- Carries a BNC recorder socket and a male DE-9 serial socket behind a window in a plastic case, and earths them.
- Datum: the window's mid-width, at the level of two seats on the case's floor.
- Seats: 60 either side, 14 inboard of the plate's outer face, each with a pilot hole for a 2.9 screw from above.
- Window: 138 wide, from 6 to 29 up. The case's wall starts 0.8 outside the plate's outer face.
- An optical deck passes 36 above the seats.
- BNC: 3/8-32 thread with a flat, held by a nut; its plug is twisted on.
- DE-9: shell 19 × 9.2, M3 screw locks 25 apart.
- Two earth wires with M4 ring tags: one from the mains inlet, one onward.
- Each year 2,000 are needed, for indoor use at 5 to 40 °C.

The seats are horizontal and the window is upright, so the plate is an L: a foot 22 deep and a face 33 high. One bend in 1.5 mm aluminium gives both. Aluminium also carries the earth from the sockets' shells to the stud.

At 150 wide the face laps the window by 6 at each end, 6 below and 4 above, so nothing shows past its edge.

Both sockets sit 17 up, close to the window's middle. The BNC's hole is a D, 9.8 across: a round one would let the socket turn whenever a plug is twisted on. The DE-9 gets a cut-out of 19.6 × 11.2 and two 3.2 holes.

The foot has a 4 mm hole for a clinched M4 stud, where both earth tags stack. Its screw holes keep 9 from the bend, so bending doesn't pull them oval. The inside radius equals the sheet's thickness. Laser and press brake need no special tool.

CAD program (CadQuery, mm):

```python
"""Connector plate."""

import cadquery as cq

STUD = 4
SOCKET_Z = 34
BNC_Y = -42
DSUB_Y = 4
DSUB_PITCH = 25
PANEL_T, PANEL_SCREWS, PANEL_STUD, SEAT = 1.5, [(-14, -60), (-14, 60)], (-14, 36), 17
PANEL_L, PANEL_H, PANEL_W = 22, 33, 150
DSUB_CUTOUT = (19.6, 11.2)


def strip(length, height, width, thickness, radius):
    """Sheet bent along a path in x and z."""
    bend = radius + thickness
    return (
        cq.Workplane("XZ")
        .moveTo(-length, 0)
        .lineTo(-bend, 0)
        .tangentArcPoint((0, bend), relative=False)
        .lineTo(0, height)
        .lineTo(-thickness, height)
        .lineTo(-thickness, bend)
        .tangentArcPoint((-bend, thickness), relative=False)
        .lineTo(-length, thickness)
        .close()
        .extrude(width / 2, both=True)
    )


def socket_holes():
    """A D hole that keeps the BNC socket from turning, and the cut-out of a DE-9."""
    plane = cq.Workplane("YZ", origin=(0, 0, SOCKET_Z - SEAT))
    key = plane.center(BNC_Y, -6.3).rect(10, 4).extrude(-PANEL_T)
    bnc = plane.center(BNC_Y, 0).circle(9.8 / 2).extrude(-PANEL_T).cut(key)
    dsub = plane.center(DSUB_Y, 0).rect(*DSUB_CUTOUT).extrude(-PANEL_T).edges("|X").fillet(2)
    screws = (
        plane.pushPoints([(DSUB_Y + s * DSUB_PITCH / 2, 0) for s in (-1, 1)])
        .circle(3.2 / 2)
        .extrude(-PANEL_T)
    )
    return bnc.union(dsub).union(screws)


screw_holes = cq.Workplane("XY").pushPoints(PANEL_SCREWS).circle(3.6 / 2).extrude(PANEL_T)
stud_hole = cq.Workplane("XY").center(*PANEL_STUD).circle(STUD / 2).extrude(PANEL_T)

result = (
    strip(PANEL_L, PANEL_H, PANEL_W, PANEL_T, PANEL_T)
    .cut(screw_holes)
    .cut(stud_hole)
    .cut(socket_holes())
)
```
